- Keeps a thin tube from collapsing where a screw clamps across it.
- The tube is 15 × 15 mm with a 1 mm wall.
- An M4 screw passes through both walls and pulls with about 2 kN. At the tube's rear a 12 mm washer or a flat plate lies on it.
- The rear wall may be opened to put the part in; the front wall keeps its 4.5 mm screw hole.
- The tube itself is loaded in bending, so the opening should stay small.
- 120 a year.

The clamp force should go from the washer to the front wall without bending the tube, so a sleeve round the screw carries it. It slides in through the rear wall and stands on the inside of the front one, which makes it 15 − 1 = 14 mm long.

The bore is 4.5 mm for the M4 screw. I keep the outside down to 6.5 mm, so the rear wall loses little. With 0.3 mm chamfers the end face still has 11 mm², and 2 kN gives about 180 MPa, below the 275 MPa at which 6061-T6 yields; softer tempers won't do. Steel isn't needed.

It is turned from bar and drilled.

CAD program (CadQuery, mm):

```python
"""Stay sleeve."""

import cadquery as cq

LEAD_IN = 0.3
CLEAR = {3: 3.4, 4: 4.5, 5: 5.5, 6: 6.6, 12: 12.5}
BACK_STAY = (15, 1)
STAY_SLEEVE = 6.5  # outside diameter; the sleeve keeps the screws from crushing the tube


def make_stay_sleeve():
    return (
        cq.Workplane("XY")
        .circle(STAY_SLEEVE / 2)
        .extrude(BACK_STAY[0] - BACK_STAY[1])
        .faces("<Z or >Z")
        .edges()
        .chamfer(LEAD_IN)
        .faces(">Z")
        .workplane()
        .hole(CLEAR[4])
    )


result = make_stay_sleeve()
```
